The connector box on a robot's base is a U of 3 mm steel sheet, 186 mm wide, open at both sides. A cover closes each side. Four posts run across the box and give the covers something to pull against.

- Each post lies along the inside of the sheet, its axis 6 mm from it, and ends flush with both edges of the U.
- On that axis each cover has a 5.5 mm hole for an M5 × 12 screw.
- Cover and squeezed gasket together take up 4 mm under the screw head.
- The covers come off for service, so the joint must survive repeated tightening.
- No load but the screws' pull.
- 800 posts a year.

The axis lies 6 mm from the sheet, so a 12 mm square bar rests flat against it and can be welded along its edge. A round bar would touch only on a line. S235 matches the sheet for welding.

The bar is sawn to 186 mm, the full width of the box, and drilled and tapped M5 in both ends. The screw reaches 12 − 4 = 8 mm into the steel, 1.6 times its diameter, which stands repeated use better than a thread cut in 3 mm sheet. The holes are 14 mm deep, so the screw cannot bottom before the gasket is squeezed. Around the thread 3.5 mm of steel remains on each side. Both ends are alike, so the post cannot be fitted the wrong way round.

CAD program (OpenSCAD, mm):

```openscad
// Box post.

$fn = 96;

BOX_W = 186;
POST = 12;

THREAD = 5;
TAP_DEPTH = 14;

eps = 0.01;

// A hole down from the origin, open at the top.
module tapped(thread, depth) {
    translate([0, 0, -depth])
        cylinder(d = thread, h = depth + eps);
}

module post() {
    difference() {
        cube([POST, POST, BOX_W], center = true);

        for (end = [0, 1])
            mirror([0, 0, end])
                translate([0, 0, BOX_W / 2])
                    tapped(THREAD, TAP_DEPTH);
    }
}

post();
```
